After each print, this blade spreads graphite paste back over a screen's mesh without pressing it through.

It hangs in a fork on a 6 mm pivot pin. Taking the pin's axis as datum: the fork is 9.1 mm wide and 68 mm long, its roof is 10 mm above the pin and its lower edge 8 mm below. The mesh lies 65.8 mm below the pin when the blade is down. The blade should rock 2° each way and no further, so that it levels itself on the mesh.

It must spread a band at least 90 mm long, and the frame leaves at least 115 mm to each side of the pin. Paste drags on it with up to 50 N; a wrongly set stop could press it down with 245 N. The mesh tears on any sharp corner. The blade is wiped with solvent every shift. Sixty a year.

One plate can be both blade and holder, which leaves no joint for paste to creep into. I mill it from 6061-T6 flat bar, which stands up to solvent and wiping.

It is 9 mm thick, so it swings in the 9.1 mm fork with little side play, and 100 mm long. The pin's bore is 6.02 mm.

The top edge sets the rocking. It lies 8.8 mm above the pin; at 2° its part above the fork's end rises by 34 × sin 2° = 1.2 mm and meets the roof at 10.

The lower edge tapers from both sides at 60° included to a flat 1.2 mm wide, which pushes paste without cutting the mesh. The corners have a 3 mm radius for the same reason and leave 94 mm of straight edge. Tumbling dresses the burrs.

The pin's pressure at 245 N is only 245 / (6 × 9) = 4.5 MPa.

The part in CadQuery (millimetres):

```python
"""Flood blade."""

import math
import cadquery as cq

MESH_Z = 1090
BLADE_STROKE = 25

MESH_T = 0.2
BLADES_Z = 1235
HOLDER_T = 9
FORK_DEPTH = 18
CARRIER, CARRIER_TOP = (22.8, 68, 38), -24
PIVOT_SEAT = 6.02
BLADE_L = 100
ROCK, PIVOT_DROP = 2, 30  # the blade rocks so many degrees; its pin lies this far under the top of the carrier, the block with the fork
BLADE_TIP = MESH_Z + MESH_T + BLADE_STROKE - (BLADES_Z + CARRIER_TOP - PIVOT_DROP)  # from the pivot
HOLDER_TOP = (PIVOT_DROP - CARRIER[2] + FORK_DEPTH) * math.cos(math.radians(ROCK)) - CARRIER[1] / 2 * math.sin(math.radians(ROCK))
BLADE_LAND, FLOOD_ANGLE = 1.2, 60
FLOOD_BEVEL = (HOLDER_T - BLADE_LAND) / 2 / math.tan(math.radians(FLOOD_ANGLE / 2))

face, land = HOLDER_T / 2, BLADE_LAND / 2
blade = (
    cq.Workplane("XZ")
    .polyline([
        (face, HOLDER_TOP),
        (-face, HOLDER_TOP),
        (-face, BLADE_TIP + FLOOD_BEVEL),
        (-land, BLADE_TIP),
        (land, BLADE_TIP),
        (face, BLADE_TIP + FLOOD_BEVEL),
    ])
    .close()
    .extrude(BLADE_L / 2, both=True)
)

pivot = cq.Workplane("YZ").circle(PIVOT_SEAT / 2).extrude(HOLDER_T, both=True)

flood = (
    cq.Workplane("XY", origin=(0, 0, BLADE_TIP))
    .box(HOLDER_T, BLADE_L, HOLDER_TOP - BLADE_TIP, centered=(True, True, False))
    .edges("|X")
    .fillet(3)  # round corners spare the mesh
    .cut(pivot)
    .intersect(blade)
)

result = flood
```
